Two small ball bearings on a worm shaft must run without end play. This part presses them together from one end and stays where it is set.

Datum is the outer face of the end bearing, heights away from it. The bearing is 16 mm across; its outer ring starts at 13.2 mm diameter, and its inner ring, which turns, ends at 10.6 mm. The bore round it is 16 mm up to height 0.5, then an M17 x 1 thread up to height 5.8, where the block ends. A cover lies at height 9.8. The bearing may push back with 188 N in use and 375 N in a knock. It is set by hand at assembly and must come out again for service. 2,000 a year.

Only the bearing's outer ring may be touched. The nose is therefore a plain ring, 13.4 mm inside and 15.6 mm outside, which clears the seal and the turning inner ring and fits the 16 mm bore.

Behind the nose a 45° cone leads up to the M17 thread. The ring is 6.5 mm long, so about three turns engage and 0.7 mm stands out of the block, still well under the cover. Threadlocker holds it where it is set. A slot across the outer face, 3 mm wide and 1.5 mm deep, takes a flat key for setting and removal. The open bore leaves only a thin wall there, but the key needs little torque.

It is turned from stainless 303, which cuts a clean fine thread and needs no plating on it. Nose, thread and bore come from one chucking, so the nose is square to the thread and presses evenly all round.

CAD program (OpenSCAD, mm):

```openscad
// Preload ring.

$fn = 96;

eps = 0.01;

m17 = 17;  // M17x1 thread, major diameter
ring_bore = 13.4;
ring_nose = 15.6;
ring_nose_l = 1.8;
ring_l = 6.5;
ring_slot = 3;
ring_slot_depth = 1.5;

bore = ring_bore / 2;
nose = ring_nose / 2;
r = m17 / 2;

difference() {
    rotate_extrude()
        polygon([
            [bore, 0],
            [nose, 0],
            [nose, ring_nose_l],
            [r, ring_nose_l + r - nose],
            [r, ring_l],
            [bore, ring_l]
        ]);

    translate([-(m17 + 2) / 2, -ring_slot / 2, ring_l - ring_slot_depth])
        cube([m17 + 2, ring_slot, ring_slot_depth + eps]);
}
```
